When the gate of this vacuum valve covers its port, two rollers on its leading side meet fixed stops. The gate then rises 4.7 mm to its seat while the rollers run along the stops. Please design the roller.

It turns on a hardened 17-4PH pin of 10.02 mm. Between the gate's rim and the pin's head there are 8.0 mm. The head is 14 mm across, and the stop must not touch it. The pin's axis lies 10.5 mm behind the gate's sealing face, and the roller may not reach the plane of that face. The stop is a flat, hardened steel face, 13 mm wide, and will be placed to suit the roller's diameter.

The closing force is at most 1.75 kN, shared by two rollers. They work dry or nearly so, at 1e-9 mbar, for 80,000 cycles, with bakes at 150 °C. Make 240 a year.

Steel on steel would gall in a vacuum with little or no grease, so the roller is aluminium bronze, CuAl10, and runs straight on its pin. A ball bearing isn't needed: the roller turns only 4.7 / (3.14 x 19) of a turn, about 28°, in each closing.

Its diameter of 19 mm fits between two limits. It stands 2.5 mm proud of the pin's head all round, so only the roller meets the stop. Its radius of 9.5 mm ends 1 mm short of the sealing face's plane.

The width of 7.5 mm leaves 0.5 mm of side play in the 8.0 mm space. Each roller takes 1,750 / 2 = 875 N, which puts 875 / (10 x 7.5) = 12 MPa on the pin. The bore is 10.1 mm, so it keeps 0.08 mm of clearance.

It is a plain ring, turned from bar in one clamping, with 0.3 mm chamfers on the outer edges.

CAD program (build123d, mm):

```python
"""Stop roller."""

from build123d import *

PIN_PLAY = 0.1
ROLLER_D = 19
ROLLER_W = 7.5
PIN_D = 10


def turned(points, mode=Mode.ADD):
    """Revolves a closed outline of (radius, z) about Z."""
    with BuildSketch(Plane.XZ) as outline:
        Polygon(*points, align=None)
    revolve(outline.sketch, Axis.Z, mode=mode)


def ring_outline(bore, outside, z0, z1):
    return [(bore / 2, z0), (outside / 2, z0), (outside / 2, z1), (bore / 2, z1)]


bore = PIN_D + PIN_PLAY
outside = ROLLER_D
length = ROLLER_W

with BuildPart() as piece:
    turned(ring_outline(bore, outside, 0, length))
    chamfer(piece.edges().filter_by(GeomType.CIRCLE).group_by(SortBy.RADIUS)[-1], 0.3)

result = piece.part
```
